Seven live terminals at up to 483 V need an insulating support at the front of a transformer.

Datum: the plane of the terminals' rear faces, at the middle one. The terminals are 20 mm wide bars at 52 mm pitch, reaching 64 mm below datum. Each is held by two M6 bolts at ±10 mm height. Numbers 1, 3, 4 and 7 from the left are already welded to the coils and may hang up to 2.5 mm off their place; the others are loose.

A cable lug is bolted to each bar 34 mm below datum, with an M8 bolt whose head and 16 mm washer sit behind the bar. That joint must clamp metal only. Brackets behind the board take two M6 bolts at each end, at ±190 mm and ±10 mm height. A live link crosses 28 mm above datum.

The board is varnished and baked with the coils, then sees warm air. We need 400 a year.

The board must insulate, resist tracking and survive a varnish oven. GPO-3 glass polyester laminate does all three. An 8 mm strip is sawn to 400 × 88 mm and drilled; every feature is a round through hole, so no mould is needed.

The lower edge is 64 mm below datum, level with the ends of the bars, so the end of each is backed. The upper edge, at 24 mm, stays 4 mm under the live link.

Hole sizes follow the job. The four welded terminals get 11 mm holes, which let an M6 bolt sit 2.5 mm off centre; large washers cover them. The three loose terminals and the brackets get 6.6 mm holes.

Behind each lug a 22 mm hole clears the 16 mm washer by 3 mm, more than that offset. The M8 joint then holds metal against metal, and cannot loosen as laminate creeps. Between neighbouring bars in their nominal places, 52 − 20 = 32 mm remains.

The model, in OpenSCAD:

```openscad
// Terminal board.

$fn = 96;

LEG_PITCH = 156;
TERMINAL_PITCH = LEG_PITCH / 3;
TERMINALS = ["X1", "H1", "X0", "X2", "H2", "H3", "X3"];
TERMINAL_X = [for (k = [0 : len(TERMINALS) - 1]) (k - 3) * TERMINAL_PITCH];
// the board backs each pad down to the mouth of its lug
BOARD_L = 400;
BOARD_H = 88;
BOARD_T = 8;
BOARD_UP = 24;
SOCKET_HOLE = 22;  // round the head of a lug's bolt, which clamps metal only
FLOAT_HOLE = 11;  // lets a pad that is welded to the coils lie 2.5 off its place
BOLT_PAIR = 20;
LUG_DOWN = 34;
BRACKET_HOLE_AT = 18;
BRACKET_X = 208;
CLEAR_6 = 6.6;

module bolt_pair(d) {
    for (y = [-1, 1] * BOLT_PAIR / 2)
        translate([0, y]) circle(d = d);
}

module board_profile() {
    difference() {
        translate([-BOARD_L / 2, BOARD_UP - BOARD_H]) square([BOARD_L, BOARD_H]);
        for (k = [0 : len(TERMINALS) - 1])
            translate([TERMINAL_X[k], 0])
                bolt_pair(TERMINALS[k][0] == "X" ? FLOAT_HOLE : CLEAR_6);
        for (side = [-1, 1])
            translate([side * (BRACKET_X - BRACKET_HOLE_AT), 0]) bolt_pair(CLEAR_6);
        for (x = TERMINAL_X)
            translate([x, -LUG_DOWN]) circle(d = SOCKET_HOLE);
    }
}

// Origin on the front face, midway between the rows of bolts.
module terminal_board() {
    translate([0, BOARD_T, 0])
        rotate([90, 0, 0])
            linear_extrude(height = BOARD_T) board_profile();
}

terminal_board();
```
